- Second reduction in a servo. It turns a steel pinion on its own axis.
- Datum: flat top of a fixed post on that axis. The post is up to 7.6 mm across and reaches 5.7 mm down; the motor's pinion runs inside it.
- Driven by: 12 teeth, module 0.3, 20 degrees, shift +0.3, 9.6 mm away, teeth from 4.2 to 1.8 mm below the datum. Ratio 52:12, backlash 0.05 mm.
- Drives: a pinion standing on the datum, 12 teeth of module 0.4, shift +0.5. Its lowest 1.7 mm is 5.1 mm over the teeth and free for the joint.
- Keep clear of: a gear below, top at -4.2 mm; a wheel above, underside at +2.2 mm; a 6.4 mm pinion 9.6 mm away, from -1.8 mm up.
- Torque out: 0.29 N m at stall.
- Greased; 20,000 a year.

The teeth have to run beside the post, while the pinion they drive stands on top of it. A flat wheel cannot join the two, so this one is a bell that passes over the post.

The bell is 5.5 mm high, with a bore of 8.2 mm that leaves at least 0.3 mm round the post. Its outside, 10.4 mm, stays 1.2 mm from the neighbouring pinion. The roof is 1.5 mm thick, 0.2 mm above the post and 0.5 mm below the wheel overhead.

The toothed rim is 1.7 mm wide, with 52 teeth and a shift of -0.3. It takes 66 / 1.8 = 37 N at stall on very small flanks, so I use 16MnCr5 and harden the rim alone. The roof stays soft, and its hole is broached to the pinion's tooth form with a light press.

The bell is turned in one chucking, open end out, which keeps bore and rim concentric, then broached and hobbed.

The model, in FreeCAD:

```python
"""Second wheel. Bell-shaped, so that it passes over the post. Its open end lies on z = 0, 3.8 mm below the post's top."""

import math

import FreeCAD as App
import Part
from FreeCAD import Vector


class Gear:
    def __init__(self, module, teeth, shift, tip, thinned):
        self.module = module
        self.teeth = teeth
        self.shift = shift
        self.tip = tip
        self.thinned = thinned


MESHES = [  # module, pinion teeth, wheel teeth, shift, pinion's outside diameter, backlash
    (0.3, 8, 49, 0.55, 3.25, 0.06),  # the finest hob is module 0.3
    (0.3, 12, 52, 0.3, 4.35, 0.05),
    (0.4, 12, 36, 0.5, 5.9, 0.06),
    (0.5, 10, 33, 0.6, 6.4, 0.04),
]
PINIONS = [Gear(module, teeth, shift, tip, 0) for module, teeth, _, shift, tip, _ in MESHES]
WHEELS = [Gear(module, teeth, -shift, module * (teeth + 2 - 2 * shift), backlash) for module, _, teeth, shift, _, backlash in MESHES]
ROOT_ROUND = 0.25  # height of the root's rounding, in modules
SECOND_WHEEL_T = 1.7
BELL_H = 5.5
BELL_D, BELL_BORE, BELL_ROOF = 10.4, 8.2, 1.5
STUB_DS = (3.8, 5.1, 5.4)  # each pinion's teeth are turned down and left soft, to key it in its wheel
STUB_PRESSES = (0.03, 0.02, 0.01)  # interference over their tips; the flanks have half of it
WHEEL_BORES = (3.3, 4.5, 4.8)  # before the keys are broached


def root_d(gear):
    return gear.module * (gear.teeth - 2.5 + 2 * gear.shift)


def flank(gear, outside=None, thinner=0, angle=20):
    """Radius and half angle of a tooth: over the rounded root, and at the start, middle and tip of the involute."""
    module, teeth, shift = gear.module, gear.teeth, gear.shift
    pressure = math.radians(angle)
    base, root, tip = module * teeth / 2 * math.cos(pressure), root_d(gear) / 2 + ROOT_ROUND * module, (outside or gear.tip) / 2
    thickness = module * (math.pi / 2 + 2 * shift * math.tan(pressure)) - gear.thinned - thinner

    def half_angle(radius):
        roll = math.acos(min(base / radius, 1))
        return thickness / (module * teeth) + math.tan(pressure) - pressure - math.tan(roll) + roll

    start = max(base, root)
    return [(r, half_angle(r)) for r in (root, start, (start + tip) / 2, tip)]


def polar(radius, angle):
    return Vector(radius * math.cos(angle), radius * math.sin(angle), 0)


def gear_outline(gear, turned=0, **form):
    """Involute teeth, the first of them on +x."""
    root, start, middle, tip = flank(gear, **form)
    pitch = 2 * math.pi / gear.teeth
    curves = []
    for k in range(gear.teeth):
        at = k * pitch + math.radians(turned)
        rise, fall = [[polar(r, at + side * a) for r, a in (root, start, middle, tip)] for side in (-1, 1)]
        if start[0] > root[0]:
            curves.append(Part.LineSegment(rise[0], rise[1]))
        curves.append(Part.Arc(rise[1], rise[2], rise[3]))
        curves.append(Part.Arc(rise[3], polar(tip[0], at), fall[3]))
        curves.append(Part.Arc(fall[3], fall[2], fall[1]))
        if start[0] > root[0]:
            curves.append(Part.LineSegment(fall[1], fall[0]))
        curves.append(Part.Arc(fall[0], polar(root_d(gear) / 2, at + pitch / 2), polar(root[0], at + pitch - root[1])))
    return Part.Face(Part.Wire([curve.toShape() for curve in curves]))


def pinion_turn(mesh):
    """Where a wheel shows it a tooth, the pinion stands half a pitch round."""
    return 0 if WHEELS[mesh].teeth % 2 else 180 / PINIONS[mesh].teeth


def stub_socket(stage):
    """The form of the hole in wheel 0, 1 or 2, which is tight on its pinion's stub."""
    press = STUB_PRESSES[stage]
    return dict(gear=PINIONS[stage + 1], turned=pinion_turn(stage + 1), outside=STUB_DS[stage] - press, thinner=press / 2)


wheel = Part.makeCylinder(BELL_D / 2, BELL_H)
wheel = wheel.makeChamfer(0.4, [e for e in wheel.Edges if e.CenterOfMass.z > BELL_H - 0.01])
wheel = wheel.fuse(gear_outline(WHEELS[1]).extrude(Vector(0, 0, SECOND_WHEEL_T))).removeSplitter()
wheel = wheel.cut(Part.makeCylinder(BELL_BORE / 2, BELL_H - BELL_ROOF))
wheel = wheel.cut(Part.makeCylinder(WHEEL_BORES[1] / 2, BELL_H))
wheel = wheel.cut(gear_outline(**stub_socket(1)).extrude(Vector(0, 0, BELL_H)))

result = wheel
Part.show(result)
```
